Datum, mm: x from the case's left side, y back from its face, z up from its underside.
- Keeps a mains board, at up to 400 V, from arcing to its earthed steel case, below and at both sides. Must not feed a fire.
- Case: floor's upper face z 1; side screws' tips reach x 3.5 and 94.5.
- Board: x 5 to 93, y 50 to 268, underside z 5; cut leads hang to z 3.5, live screw heads to z 2.6. Parts on it reach z 38. Its low-voltage card edge, x 16.15 to 81.85, runs on to y 282.
- A separate insulating sheet lies above, from z 38.8.
- Six standoffs, 4.2 across: (9.5, 87), (88.5, 66.5), (9.5, 152), (88.5, 214), (9.5, 263), (88.5, 263).
- An earth tag, 8 across at (11, 44.5), needs bare floor.
- Floor notch for a bay lug: x 20.5 to 27.5, from y 256 back.
- Air vents in the right side: y 148.7 to 166.3, z 18.5 to 36. Behind them a live heat sink reaches x 92; the case's inner face is at x 97.2.
- 30,000 yearly.

Only 1.5 lies between the screws' tips and the board's edge, so the insulation has to be a film. I take flame-retardant polycarbonate, 0.4 thick, cut on a steel-rule die and folded to a U.

Its sides stand at x 4.2 to 4.6 and their mirror: 0.7 clear of the screws and 0.4 from the board. They rise to z 37, just under the upper sheet. The bottom lies on the floor, 1.2 below the live screw heads.

The film starts at y 49, behind the earth tag, which reaches 48.5, and ends at 268, where only the board's low-voltage card edge runs on. Holes of 4.6 drop over the standoffs and locate it. The floor notch is repeated in the film, so the lug cannot tear it.

At the vents the right side is cut down to z 18.5 over a 20 mm length. The cut is open at the top, which leaves no thin strip above it. There air alone insulates the live heat sink: it has 5.2 to the case, and basic insulation from 240 V mains takes under 3.

The part in CadQuery (millimetres):

```python
"""Liner. Insulates the board from floor and sides."""

import cadquery as cq

WIDTH, LENGTH, HEIGHT = 98, 270, 40
BASE_SHEET = 1
VENT_Y = 157.5
VENT_PITCH = 5
VENTS = 4
VENT_Z = (18.5, 36)
KEY_X, KEY_W, KEY_L = 24, 7, 14  # a notch in the floor passes the bay's lug; upside down, the lug stops the case before the card edge enters
BOARD_Z = 5
BOARD_SCREWS = [(9.5, 87), (88.5, 66.5), (9.5, 152), (88.5, 214), (9.5, 263), (88.5, 263)]
STANDOFF_D = 4.2
FILM, FILM_R, FILM_X, FILM_Y, FILM_TOP = 0.4, 0.6, 4.2, (49, 268), 37


def block(x, y, z):
    """A box between two values on each axis."""
    return cq.Workplane("XY", origin=(x[0], y[0], z[0])).box(
        x[1] - x[0], y[1] - y[0], z[1] - z[0], centered=False
    )


def key_notch():
    return block((KEY_X - KEY_W / 2, KEY_X + KEY_W / 2), (LENGTH - KEY_L, LENGTH), (0, BOARD_Z))


outside = (
    block((FILM_X, WIDTH - FILM_X), FILM_Y, (BASE_SHEET, FILM_TOP))
    .edges("|Y and <Z")
    .fillet(FILM_R + FILM)
)
inside = (
    block((FILM_X + FILM, WIDTH - FILM_X - FILM), FILM_Y, (BASE_SHEET + FILM, HEIGHT))
    .edges("|Y and <Z")
    .fillet(FILM_R)
)
screw_holes = (
    cq.Workplane("XY")
    .pushPoints(BOARD_SCREWS)
    .circle(STANDOFF_D / 2 + 0.2)
    .extrude(BOARD_Z)
)
x = WIDTH - FILM_X - FILM / 2
vent = block(
    (x - FILM, x + FILM),
    (VENT_Y - VENTS * VENT_PITCH / 2, VENT_Y + VENTS * VENT_PITCH / 2),
    (VENT_Z[0], VENT_Z[0] + HEIGHT),
)

result = outside.cut(inside).cut(screw_holes).cut(vent).cut(key_notch())
```
